The upper end of a robot's welding torch joins the torch cable to the neck and passes 350 A, shielding gas and a 4.5 mm wire liner. Measure down from its top face. The cable has an M12 end, 10 long, whose 19.4 mm shoulder carries the current and an O-ring. The neck is a 16 mm copper tube that starts 32 down and is joined for good. Round the body is an insulating bush with a 20 mm bore. Two set screws with ceramic dogs, 5.5 mm across, come through it 26 down, at right angles, and must both hold the body and set its angle. A knock of 44 N at the wire tip, 87 mm off the axis, tries to turn it. Quantity: 400 a year.

Current, gas and liner all run along one axis, so this is a turned piece. Brass C360 cuts cleanly, conducts well enough at this length and takes silver solder.

The body is 19.95 mm across, a slide fit in the bush, and 44 mm long. The top has an M12 thread 13 mm deep, so the cable's shoulder seats on the face before its thread runs out. A 7 mm bore leads on and leaves a gas way round the liner. The lower end is a socket 16.1 mm wide and 12 mm deep: 0.05 mm all round the neck, a gap that solder fills. The thinnest brass, round that socket, is 109 mm², or 3.2 A/mm² even without the copper inside it.

Two flat-bottomed seats, 5.5 mm wide and 3 mm deep, take the dogs and leave 3.5 mm of wall to the bore. The knock's 3.8 N m puts about 225 N on each, or 14 MPa.

The part in build123d (millimetres):

```python
"""Torch body."""

import math
from collections import namedtuple
from build123d import *

LEAD_IN = 0.5
PITCH = {3: 0.5, 4: 0.7, 5: 0.8, 6: 1, 8: 1.25, 10: 1.5, 12: 1.75, 16: 2}
SLIP = 0.05
GLAND_W = 3
NECK_D = 16
NECK_TOP = -310
BODY_D = 20
BODY_TOP = -278
BODY_LOW = -322
NECK_SCREW_AT = -304
DOG_D = 5.5
DOG_DEPTH = 3
END_THREAD = 12
END_THREAD_L = 10
PLANES = {"X": Plane.YZ, "Y": Plane.XZ, "Z": Plane.XY}


def along(way):
    return Vector(*(float(way[0] + "1") * (axis == way[1]) for axis in "XYZ"))


def point(way, level, at):
    return PLANES[way[-1]].from_local_coords(at) + along("+" + way[-1]) * level


def across(way, level):
    return PLANES[way[-1]].offset(-level if way[-1] == "Y" else level)


def facing(way, level, at=(0, 0), turn=0):
    """The place whose z looks that way."""
    return Plane(point(way, level, at), PLANES[way[1]].x_dir, along(way)).location * Rot(0, 0, turn)


def tangents(outline, grow=0):
    """An outline is a list of circles (u, v, radius) with a belt drawn anticlockwise round them. For each circle: where the belt meets it, where it leaves, its centre and its radius."""
    circles = [(Vector(u, v), r + grow) for u, v, r in outline]
    normals = []
    for (a, ra), (b, rb) in zip(circles, circles[1:] + circles[:1]):
        run, lean = (b - a).normalized(), (ra - rb) / (b - a).length
        normals.append(run * lean + Vector(run.Y, -run.X) * math.sqrt(1 - lean**2))
    return [(c + normals[k - 1] * r, c + normals[k] * r, c, r) for k, (c, r) in enumerate(circles)]


def sketch(outline, way="Z", level=0, grow=0):
    if len(outline) == 1:
        return across(way, level) * Pos(*outline[0][:2]) * Face(Wire.make_circle(outline[0][2] + grow))
    turns, edges = tangents(outline, grow), []
    for (meet, leave, centre, r), after in zip(turns, turns[1:] + turns[:1]):
        edges += [Edge.make_tangent_arc(meet, Vector(centre.Y - meet.Y, meet.X - centre.X) * r, leave), Edge.make_line(leave, after[0])]
    return across(way, level) * Face(Wire(edges))


def polygon(points, plane=Plane.XY):
    return plane * Face(Wire.make_polygon(points))


def turned(profile, place=Location()):
    """A profile of (radius, z), revolved about the z of a place."""
    return Solid.revolve(polygon(profile, Plane.XZ), 360, Axis.Z).moved(place)


def broken(profile, size=LEAD_IN, beyond=0):
    """An anticlockwise profile with a chamfer on each square outside corner beyond that radius."""
    out = []
    for before, p, after in zip(profile[-1:] + profile[:-1], profile, profile[1:] + profile[:1]):
        a, b = Vector(*before) - Vector(*p), Vector(*after) - Vector(*p)
        square = p[0] > beyond and min(a.length, b.length) > 2.4 * size and b.normalized().cross(a.normalized()).Z > 0.99
        out += [tuple(round(c, 4) for c in tuple(Vector(*p) + side.normalized() * size)[:2]) for side in (a, b)] if square else [p]
    return out


def sleeve(inner, outer, low, high):
    return [(inner / 2, low), (outer / 2, low), (outer / 2, high), (inner / 2, high)]


Cut = namedtuple("Cut", "kind name way level at size depth over cored lead run_out", defaults=[0])


def bored(name, way, level, d, depth, at=((0, 0),), over=0, cored=0, lead=LEAD_IN):
    """cored: the diameter that is open already."""
    return Cut("bore", name, way, level, list(at), d, depth, over, cored, lead if depth > 2 * lead else 0)


def tapped(name, way, level, m, depth, at, over=0, run_out=0):
    """run_out: how far a flat drill goes past the thread, for a bottoming tap, where the usual drill would go too far."""
    return Cut("tap", name, way, level, list(at), m, depth, over, 0, 0, run_out)


def core_hole(cut):
    """Diameter and depth of the drilled hole under a thread or a reamed hole."""
    return (round(cut.size - PITCH[cut.size] + 0.01, 1), cut.depth + (cut.run_out or 2 * PITCH[cut.size] + 0.5)) if cut.kind == "tap" else (round(cut.size - 0.2, 1), cut.depth + 1)


def machine(cuts):
    """Takes the cuts off the piece that is being built."""
    for cut in cuts:
        out, r, top = float(cut.way[0] + "1"), cut.size / 2, cut.over + 0.01
        if cut.kind in ("face", "pocket"):
            extrude(sketch(cut.at, cut.way, cut.level - out * cut.depth), cut.depth + cut.over, along(cut.way), mode=Mode.SUBTRACT)
            continue
        if cut.kind == "route":
            outer, inner = (sketch(cut.at, cut.way, cut.level, side * GLAND_W / 2) for side in (1, -1))
            extrude(outer - inner, cut.depth, -along(cut.way), mode=Mode.SUBTRACT)
            continue
        mouth = [(r + cut.lead, 0), (r, -cut.lead)] if cut.lead else []
        profile = [(0, top), (r + cut.lead, top), *mouth, (r, -cut.depth)]
        if cut.kind in ("tap", "ream"):
            d, depth = core_hole(cut)
            profile += [(d / 2, -cut.depth), (d / 2, -depth)]
        profile = sleeve(cut.size - GLAND_W, cut.size + GLAND_W, -cut.depth, top) if cut.kind == "groove" else [*profile, (0, profile[-1][1])]
        add([turned(profile, facing(cut.way, cut.level, at)) for at in cut.at], mode=Mode.SUBTRACT)


NECK_SCREWS = (("-X", -1), ("+Y", 1))
TORCH_BODY = broken([(NECK_D / 2 + SLIP, BODY_LOW - BODY_TOP), ((BODY_D - SLIP) / 2, BODY_LOW - BODY_TOP), ((BODY_D - SLIP) / 2, 0), (3.5, 0), (3.5, NECK_TOP - BODY_TOP), (NECK_D / 2 + SLIP, NECK_TOP - BODY_TOP)], 0.3, beyond=4)
END_SOCKET = tapped("cable end", "+Z", 0, END_THREAD, END_THREAD_L + 3, [(0, 0)])
TORCH_BODY_CUTS = [END_SOCKET, *(bored("seat of the dog", way, side * BODY_D / 2, DOG_D, DOG_DEPTH, [(0, NECK_SCREW_AT - BODY_TOP)], lead=0) for way, side in NECK_SCREWS)]
profile = TORCH_BODY
cuts = TORCH_BODY_CUTS
gland = None

with BuildPart() as p:
    revolve(polygon(profile, Plane.XZ), Axis.Z)
    if gland:
        revolve(polygon(gland, Plane.XZ), Axis.Z, mode=Mode.SUBTRACT)
    machine(cuts)

result = p.part
```
